Two proximity switches must tell when a lift has reached the top and the bottom of its 17 mm stroke. They watch a steel flag, 50 mm wide and 24 mm tall, and this part holds them. Measure from the flag's face, its middle line and the top of the mounting plate. Raised, the flag spans heights of 59 to 83 mm; lowered, 42 to 66 mm. The switches are M8 × 1 barrels, 45 mm long, each with two thin nuts 13 mm across flats. They point at the flag on its middle line, 1 mm from its face, at heights of 42.5 and 82.5 mm. The plate has M4 threads 44 mm behind the flag's face, 22 mm to either side, and ends at 81 mm. A lead may be pulled with 5 N. The place is dry and indoors. Make 20 a year.

Each switch looks at an edge of the flag, 0.5 mm inside it at the end of the stroke, so the two hole heights matter most. Both 8.3 mm holes are in one upright and are cut in the same laser pass, 40 mm apart.

The bracket is an angle of 2 mm DC01 steel, 64 mm wide, bent once and zinc-plated. The upright is 96 mm high and stands 22 mm behind the flag's face. The foot runs 34 mm away from the flag and takes two M4 screws.

A 5 N pull at the upper switch bends the upright by 5 × 82.5³ / (3 × 205,000 × 42.7) = 0.11 mm, and the foot can add nearly as much. That is small against the 1 mm gap, which is set by the nuts.

The part in FreeCAD (millimetres):

```python
"""Switch bracket.

x = 0 is the flag's middle line and z = 0 the top of the mounting plate.
y = 0 is the upright's face toward the flag, 22 mm behind the flag's face; y runs away from the flag.
"""

import math

import FreeCAD as App
import Part
from FreeCAD import Vector

DOWN = Vector(0, 0, -1)
BACK = Vector(0, 1, 0)
CLEAR = {1.6: 1.8, 2: 2.4, 2.5: 2.9, 3: 3.4, 4: 4.5, 5: 5.5, 6: 6.6, 8: 9}


def grid(xs, ys, z):
    return [(x, y, z) for x in xs for y in ys]


def both(size, middle=0):
    return middle - size, middle + size


STROKE = 17
FLAG_H = 24
FLAG_Z = 71
SWITCH_WINDOW = 0.5
SWITCH_Z = (FLAG_Z - FLAG_H / 2 - STROKE + SWITCH_WINDOW, FLAG_Z + FLAG_H / 2 - SWITCH_WINDOW)

height = 96
length = 34
thickness = 2
width = 64
bend = 1  # inner radius over thickness

# diameter, depth, spots, along
SWITCH_BRACKET_HOLES = [
    (8.3, 2, [(0, 0, z) for z in SWITCH_Z], BACK),
    (CLEAR[4], 2, grid(both(22), [22], 2), DOWN),
]


def cut_holes(shape, groups):
    drills = [Part.makeCylinder(d / 2, depth, Vector(*p), along) for d, depth, spots, along in groups for p in spots]
    return shape.cut(drills)


inner = bend * thickness
outer = inner + thickness


def at(y, z):
    return Vector(-width / 2, y, z)


def bend_arc(radius):
    """Quarter bend from the upright to the foot, about (outer, outer)."""
    middle = outer - radius * math.sqrt(0.5)
    return Part.Arc(at(outer - radius, outer), at(middle, middle), at(outer, outer - radius)).toShape()


profile = Part.Wire([
    Part.makeLine(at(0, height), at(0, outer)),
    bend_arc(outer),
    Part.makeLine(at(outer, 0), at(length, 0)),
    Part.makeLine(at(length, 0), at(length, thickness)),
    Part.makeLine(at(length, thickness), at(outer, thickness)),
    bend_arc(inner),
    Part.makeLine(at(thickness, outer), at(thickness, height)),
    Part.makeLine(at(thickness, height), at(0, height)),
])
part = Part.Face(profile).extrude(Vector(width, 0, 0))

result = cut_holes(part, SWITCH_BRACKET_HOLES)
Part.show(result)
```
